Gear wanted for the fast ratio of a small two-speed gearbox. It is fixed to the layshaft and always in mesh.

From the layshaft's shoulder as zero:
- shaft 10 mm, with a 3 x 3 x 10 parallel key from 1 to 11
- inner ring of a 6900 bearing at 15, 13.8 across, which the part must hold off the shoulder; the bearing outside this ring doesn't turn with the shaft
- mating gear: module 1, 30 teeth, hardened, 10 wide from about zero, on an axis 30 mm away

The shaft turns at 60 rpm in both directions with up to 6 N m, and starts under load many times a day. Grease, no water. The other ratio's gears run beside it, so it turns even when idle. We build 160 a year.

A 30 mm centre distance and a 30-tooth mate of module 1 leave 30 teeth here. The tooth force is 6 N m / 15 mm = 400 N. On a 10 mm face that bends the teeth with 400 / (10 x 1 x 0.36) = 111 MPa, which is easy for case-hardened 16MnCr5. The hard case is there for wear, since the pair is always in mesh with a hardened gear.

The blank is turned, the teeth are hobbed and the keyway is broached. After hardening the bore is ground to 10.02, which removes the distortion.

A hub 15.5 across and 5 long fills the space between teeth and bearing, so the pinion is its own spacer and no loose ring is needed. The last 0.5 mm of the hub is turned down to 12.5, so that it touches only the 13.8 inner ring and stays 0.65 inside its edge. At its full width the hub would reach over 0.8 past that ring all round, and could rub on the shield or the outer ring, which stand still. The keyway breaks through that short step, which does no harm, as the key ends 3.5 before it. The keyway runs through the full 15 mm, because a broach needs a way out. A 0.8 radius joins hub and teeth.

The part in build123d (millimetres):

```python
"""High pinion."""

import math
from build123d import *

BOX_M = 1
HIGH_Z = (30, 30)
GEAR_W = 10
MID_WALL_X = -96
DOG_FRONT = -111
KEYED_BORE = 10.02
KEYWAYS = {3: (1.8, 1.4), 5: (3, 2.3), 6: (3.5, 2.8)}  # DIN 6885: depth in the shaft, in the hub
X, Y, Z = Vector(1, 0, 0), Vector(0, 1, 0), Vector(0, 0, 1)
TOP = Plane.XY
SIDE = Plane.XZ
ADD = Mode.ADD
CUT = Mode.SUBTRACT


def polar(r, angle):
    return r * math.cos(math.radians(angle)), r * math.sin(math.radians(angle))


def plane(origin, z, x=None):
    """A work plane that looks along z; its x is the product's x, or its y if it looks along x."""
    z = Vector(z).normalized()
    x = Vector(x) if x is not None else Y if abs(z.X) > 0.8 else X
    return Plane(origin, (x - z * x.dot(z)).normalized(), z)


def sketch(*points):
    """A closed outline. (x, y) is a corner, (x, y, r) a rounded one, and (x, y, "arc") a point that an arc passes through."""
    path = []
    for k, p in enumerate(points):
        here = Vector(*p[:2])
        if len(p) == 2 or p[2] == "arc":
            path.append((here, len(p) == 3))
            continue
        a, b = ((Vector(*points[(k + way) % len(points)][:2]) - here).normalized() for way in (-1, 1))
        half = math.acos(a.dot(b)) / 2
        reach = p[2] / math.tan(half)
        path += [(here + a * reach, False), (here + (a + b).normalized() * p[2] * (1 / math.sin(half) - 1), True), (here + b * reach, False)]
    edges = []
    for k, (p, on_arc) in enumerate(path):
        before, (after, arc_next) = path[k - 1][0], path[(k + 1) % len(path)]
        if on_arc:
            edges.append(Edge.make_three_point_arc(before, p, after))
        elif not arc_next and (after - p).length > 1e-6:
            edges.append(Edge.make_line(p, after))
    face = Face(Wire(edges))
    return face if face.normal_at().Z > 0 else -face


def box(x0, x1, y0, y1, r=0):
    return sketch(*((x, y, r) if r else (x, y) for x, y in ((x0, y0), (x1, y0), (x1, y1), (x0, y1))))


def slab(on, face, start, end, mode=ADD):
    """Extrudes a sketch between two distances from its plane."""
    extrude(on.offset(start) * face, end - start, on.z_dir, mode=mode)


def spun(*profile):
    return Solid.revolve(SIDE * sketch(*profile), 360, Axis.Z)


def turn(on, *profile, mode=ADD):
    """Revolves a profile of (radius, height) about the plane's normal."""
    add(on * spun(*profile), mode=mode)


def holes(on, spots, *steps, lead=0, clear=0):
    """Holes into the plane: (diameter, depth) of each step; lead chamfers the mouth, and clear opens it that far above the plane."""
    points, depth = [(0, clear), (steps[0][0] / 2 + lead, clear), *([(steps[0][0] / 2 + lead, 0)] if lead and clear else [])], lead
    for k, (d, to) in enumerate(steps):
        points += [(d / 2, -depth)] * bool(k or lead) + [(d / 2, -to)]
        depth = to
    tool = spun(*points, (0, -depth))
    add([on.location * Pos(*p) * tool for p in spots], mode=CUT)


def keyway(on, d, key, start, end, play=0):
    """DIN 6885 keyway in a hub, toward the plane's x."""
    slab(on, box(0, d / 2 + KEYWAYS[key][1], -(key + play) / 2, (key + play) / 2), start, end, CUT)


def flank(m, teeth, backlash, count=5):
    """(radius, half angle) of an involute tooth from root to tip."""
    pitch = m * teeth / 2
    base, root, tip = pitch * math.cos(math.radians(20)), pitch - 1.25 * m, pitch + m
    involute = lambda r: math.tan(a := math.acos(min(base / r, 1))) - a
    low = max(base, root)
    radii = [root] * (root < base - 0.05 * m) + [low + (tip - low) * k / (count - 1) for k in range(count)]
    return [(r, math.degrees((math.pi * m / 2 - backlash) / (2 * pitch) + involute(pitch) - involute(r))) for r in radii]


def gear(m, teeth, backlash):
    """A spur gear's outline, with a tooth on +x."""
    *root, low, middle, tip = flank(m, teeth, backlash, 3)
    points = []
    for k in range(teeth):
        side = lambda s: [(*polar(p[0], k * 360 / teeth + s * p[1]), *["arc"] * (p is middle)) for p in (*root, low, middle, tip)]
        points += side(-1) + side(1)[::-1]
    return sketch(*points)


def behind(z=0):
    """The underside of a plate, with the same x and a mirrored y."""
    return plane((0, 0, z), -Z)


def box_gear(teeth, hub_d, hub_l, bore):
    """Teeth from z = 0 up, and the hub above them."""
    slab(TOP, gear(BOX_M, teeth, 0.05), 0, GEAR_W)
    turn(TOP, (0, GEAR_W - 1), (hub_d / 2 + 1, GEAR_W - 1), (hub_d / 2 + 1, GEAR_W), (hub_d / 2, GEAR_W, 0.8), (hub_d / 2, GEAR_W + hub_l), (0, GEAR_W + hub_l))
    holes(behind(), [(0, 0)], (bore, GEAR_W + hub_l), lead=0.4)


teeth = HIGH_Z[0]
hub_l = MID_WALL_X - DOG_FRONT - GEAR_W
end = GEAR_W + hub_l
step_d, step_l = 12.5, 0.5  # the hub's end touches only the bearing's inner ring, 13.8 across

with BuildPart() as part:
    box_gear(teeth, 15.5, hub_l, KEYED_BORE)
    turn(TOP, (step_d / 2, end - step_l), (10, end - step_l), (10, end + 1), (step_d / 2, end + 1), mode=CUT)
    keyway(TOP, 10, 3, 0, GEAR_W + hub_l)

result = part.part
```
